Three silicone-covered leads reach a carbon tube from above, make a U-turn at its outer end and run back inside. This part keeps them off the cut edge and weakens a 50 N tug before it reaches their solder joints. The leads are already soldered and laid in place when it goes on.

Datum: tube axis at the outer end face; x outward, y across, z up.
- Tube bore 28 mm; a 3 mm cross screw along y at x −14.8, z 0
- Leads arrive at z 17.2, up to 11.4 mm off centre, and close in as they turn. They return at z −6: two of 3.4 mm at y ±1.85, one of 2.4 mm at y 5
- Beyond the tube: a 26 mm round hollow, open above z 6, with two ribs whose inner faces stand at y ±6.5, within z ±3. A lamp closes it at x 10.2

Outdoors, with vibration. 2,000 a year.

The leads must be wrapped, not threaded, so I want something soft that opens: silicone, pressed in a mould. A 2 mm slit below lets them slip into a 10.2 × 3.6 mm slot, which holds all three side by side (9.75 mm over their outsides).

The two lanes are 23.2 mm apart, so the turn has a radius of 11.6 mm. A round nose of 9.7 mm radius fills its inside. With friction of 0.3, half a turn lets through e^(−0.3π) = 0.39 of a pull: 50 N becomes about 20.

The plug is 28.4 mm across and grips the 28 mm bore. It starts 12.8 mm inside the tube, 0.5 mm short of the cross screw, with a tapered lead-in. The nose is 13.3 mm wide and sticks between the ribs, 13 mm apart, which sets its angle. A short 26.3 mm pilot below them centres it in the hollow before the tube arrives.

The nose alone would leave the tube's upper rim bare. At the end face it tops out at z 14.3, 0.7 mm below the tube's 30 mm outside, and it is only 13.3 mm wide, so a tug could draw the leads onto the cut carbon, the thin one first. A 0.8 mm lip therefore covers the rim from y −11 to 11 and laps 3 mm back over the tube, which lies open there. It lifts the thick leads by about 0.5 mm as they turn.

The lip is moulded 0.15 mm tight on the tube, and a bevel inside its back edge lets the tube's end slip under. From the lip's top to the plug's underside is 29.85 mm, so the guide still goes in through the mount's 30.15 mm socket for the tube.

CAD program (FreeCAD, mm):

```python
"""Lead guide. It plugs the tube and keeps the leads off its carbon edge; half a turn round the nose takes a pull off the solder.

Here x counts from the cross screw's axis, so the tube's outer end face lies at x 14.8."""

import FreeCAD as App
import Part
from FreeCAD import Vector

TUBE_D = 30
TUBE_END = 14.8
MOUNT_NOSE = 25
MOUNT_CORE, CORE_LUG_Y, CORE_LUG_WIDTH = 26, 6.5, 6  # the profile's hollow, with two ribs for the lamp's screws
GUIDE_X, GUIDE_D, GUIDE_SLOT = 2, 28.4, (1.3, 10.2, 3.6)  # lead guide in the tube's end; its slot's y, width and height
GUIDE_SLIT, GUIDE_PILOT, GUIDE_GRIP = 2, 3.5, 0.15  # the leads slip in through the slit; the pilot sticks in the mount's hollow
LIP_T, LIP_Y, LIP_LAP, LIP_BEVEL = 0.8, 11, 3, 0.4  # the lip over the tube's upper rim: thickness, half its width, lap over the tube, bevels
LANE_Z, TURN_X, RETURN_Z = 17.2, 10.5, -6  # the leads come over the socket, turn about this guide and run back under the cross screw


def turned(points):
    """A solid turned about the x axis, from the (x, radius) points of its outline."""
    corners = [Vector(x, r, 0) for x, r in points]
    face = Part.Face(Part.makePolygon(corners + corners[:1]))
    return face.revolve(Vector(0, 0, 0), Vector(1, 0, 0), 360)


TURN_R = (LANE_Z - RETURN_Z) / 2


def round_nose(half_width):
    """The cylinder that the leads turn about, along y."""
    return Part.makeCylinder(TURN_R - GUIDE_SLOT[2] / 2 - 0.1, 2 * half_width,
                             Vector(TURN_X, half_width, LANE_Z - TURN_R), Vector(0, -1, 0))


def guide_slot():
    """The way of the leads through the guide, up to its round nose, and the slit that they come in by."""
    y, width, height = GUIDE_SLOT
    length = MOUNT_NOSE - GUIDE_X
    left, right = y - width / 2, y + width / 2
    r = height / 2
    low, high = RETURN_Z - r, RETURN_Z + r
    profile = Part.Wire([
        Part.LineSegment(Vector(GUIDE_X, left + r, low), Vector(GUIDE_X, right - r, low)).toShape(),
        Part.Arc(Vector(GUIDE_X, right - r, low), Vector(GUIDE_X, right, RETURN_Z), Vector(GUIDE_X, right - r, high)).toShape(),
        Part.LineSegment(Vector(GUIDE_X, right - r, high), Vector(GUIDE_X, left + r, high)).toShape(),
        Part.Arc(Vector(GUIDE_X, left + r, high), Vector(GUIDE_X, left, RETURN_Z), Vector(GUIDE_X, left + r, low)).toShape(),
    ])
    slot = Part.Face(profile).extrude(Vector(length, 0, 0))
    slit = Part.makeBox(length, GUIDE_SLIT, TUBE_D / 2, Vector(GUIDE_X, y - GUIDE_SLIT / 2, RETURN_Z - TUBE_D / 2))
    turn = Part.makeBox(MOUNT_NOSE - TURN_X, width, -RETURN_Z, Vector(TURN_X, left, RETURN_Z))
    return slot.fuse([slit, turn]).removeSplitter().cut(round_nose(TUBE_D / 2))


# the nose fits between the mount's ribs, which clock it
nose = round_nose(CORE_LUG_Y + GUIDE_GRIP).common(
    turned([(TUBE_END, 0), (TUBE_END, TUBE_D / 2), (MOUNT_NOSE, TUBE_D / 2 - 1), (MOUNT_NOSE, 0)]))

# the pilot lies under them, and centres it for the tube
pilot, tip = MOUNT_CORE / 2 + GUIDE_GRIP, TUBE_END + GUIDE_PILOT
pilot_part = turned([(TUBE_END, 0), (TUBE_END, pilot), (tip - 1, pilot), (tip, pilot - 0.6), (tip, 0)])
pilot_part = pilot_part.common(Part.makeBox(2 * TUBE_D, 2 * TUBE_D, TUBE_D,
                                            Vector(-TUBE_D, -TUBE_D, -CORE_LUG_WIDTH / 2 - 1.5 - TUBE_D)))

plug = turned([(GUIDE_X, 0), (GUIDE_X, GUIDE_D / 2 - 1.5), (GUIDE_X + 3, GUIDE_D / 2), (TUBE_END, GUIDE_D / 2), (TUBE_END, 0)])

# the lip covers the tube's upper rim; the tube slips under its bevelled back edge
root, under = GUIDE_D / 2 - 2, TUBE_D / 2 - GUIDE_GRIP
back, front, top = TUBE_END - LIP_LAP, TUBE_END + LIP_T, under + LIP_T
lip = turned([(TUBE_END, root), (front, root), (front, top - LIP_BEVEL), (front - LIP_BEVEL, top), (back, top),
              (back, under + LIP_BEVEL), (back + LIP_BEVEL, under), (TUBE_END, under)])
lip = lip.common(Part.makeBox(2 * TUBE_D, 2 * LIP_Y, TUBE_D, Vector(-TUBE_D, -LIP_Y, 0)))

guide = plug.fuse([nose, pilot_part, lip]).removeSplitter()
guide = guide.cut(guide_slot()).removeSplitter()

result = guide
Part.show(result)
```
